- Joins a welding torch's breakaway mount to a robot's tool flange.
- Datum: the flange's face and axis.
- Flange to ISO 9409-1-40-4-M6: 76 mm across and 8 mm thick, a 25 mm pilot bore 6 mm deep, four M6 threads on a 40 mm circle, and a 6 mm pin at 20 mm radius standing 7 mm out.
- Mount: a 76 mm square block with four M5 screws on an 80 mm circle. A round plug of 49.9 mm stands 3 mm out of it and centres it.
- A 9 mm wide band clip for 80 to 100 mm goes round the outside.
- Load: about 34 N m across, at the tool flange, and 23 N m in twist before the mount yields.
- Low mass matters; spatter.
- 40 a year.

Both joints are round and must share one axis, so the adapter is turned from 6061-T6 bar. A 24.95 mm spigot, 4 mm long, enters the flange's pilot, and a 50 mm recess 3 mm deep at the other end takes the mount's plug.

The two screw circles differ enough to work from one side. Four M6 screws go down 11 mm counterbores onto a 13 mm floor, which leaves an M6 × 20 screw 7 mm of thread in the 8 mm flange. The mount then covers them. Its own M5 screws enter threads 12 mm deep on the 80 mm circle.

The body is 96 mm across there, which leaves about 5 mm outside the threads and suits the band clip. Near the flange it drops to 78 mm for 14 mm. A 10 mm deep hole receives the pin, which sets the angle. The part is 50 mm long without its spigot and bored through at 18 mm, opening to 26.

CAD program (CadQuery, mm):

```python
"""Torch adapter."""

import math
import cadquery as cq

PITCH = {3: 0.5, 4: 0.7, 5: 0.8, 6: 1, 8: 1.25, 10: 1.5, 12: 1.75, 16: 2, 20: 2.5, 24: 3, 30: 1.5}  # ISO 261: coarse, and M30 fine
CLEAR = {3: 3.4, 4: 4.5, 5: 5.5, 6: 6.6, 8: 9, 10: 11, 12: 13.5, 16: 17.5, 20: 22, 24: 25}  # ISO 273
LEAD_IN = 0.5
PLAY = 0.05
FLANGE_PILOT = 25
FLANGE_PCD = 40
FLANGE_PIN = 6
ADAPTER_D, ADAPTER_NECK, ADAPTER_STEP, ADAPTER_L, ADAPTER_GRIP = 96, 78, 14, 50, 13
MOUNT_BORE = 50
MOUNT_PCD = 80


def ring(z, pcd, count):
    return cq.Workplane("XY", origin=(0, 0, z)).polarArray(pcd / 2, 180 / count, 360, count, rotate=False)


def seat(d, depth):
    """A bore with a lead-in and a flat shoulder."""
    return turned([(0, 0), (d / 2 + LEAD_IN, 0), (d / 2, -LEAD_IN), (d / 2, -depth), (0, -depth)])


def tap(places, m, depth):
    """A blind thread, with its core hole three pitches deeper."""
    core, floor = (m - PITCH[m]) / 2, depth + 3 * PITCH[m]
    tip = floor + core * math.tan(math.radians(20))
    thread = turned([(0, 0), (m / 2, 0), (m / 2, -depth), (core, -depth), (core, -floor), (0, -tip)]).val()
    return places.eachpoint(lambda loc: thread.moved(loc))


def turned(profile):
    """A piece revolved about Z from its half section (radius, z)."""
    return cq.Workplane("XZ").polyline(profile).close().revolve(360, (0, 0), (0, 1))


PLUG_SINK = 3

pilot_r = (FLANGE_PILOT - PLAY) / 2

blank = (
    turned([
        (18 / 2, -4),
        (pilot_r - LEAD_IN, -4),
        (pilot_r, -4 + LEAD_IN),
        (pilot_r, 0),
        (ADAPTER_NECK / 2, 0),
        (ADAPTER_NECK / 2, ADAPTER_STEP),
        (ADAPTER_D / 2, ADAPTER_STEP),
        (ADAPTER_D / 2, ADAPTER_L - LEAD_IN),
        (ADAPTER_D / 2 - LEAD_IN, ADAPTER_L),
        (18 / 2, ADAPTER_L),
    ])
    .cut(seat(MOUNT_BORE, PLUG_SINK).translate((0, 0, ADAPTER_L)))
    .cut(cq.Workplane("XY", origin=(0, 0, ADAPTER_L)).circle(26 / 2).extrude(-24))
)

adapter = (
    blank
    .cut(ring(ADAPTER_GRIP, FLANGE_PCD, 4).circle(CLEAR[6] / 2).extrude(-ADAPTER_GRIP))
    .cut(ring(ADAPTER_GRIP, FLANGE_PCD, 4).circle(11 / 2).extrude(ADAPTER_L))
    .cut(cq.Workplane("XY").center(FLANGE_PCD / 2, 0).circle(FLANGE_PIN / 2).extrude(10))
    .cut(tap(ring(ADAPTER_L, MOUNT_PCD, 4), 5, 12))
)

result = adapter
```
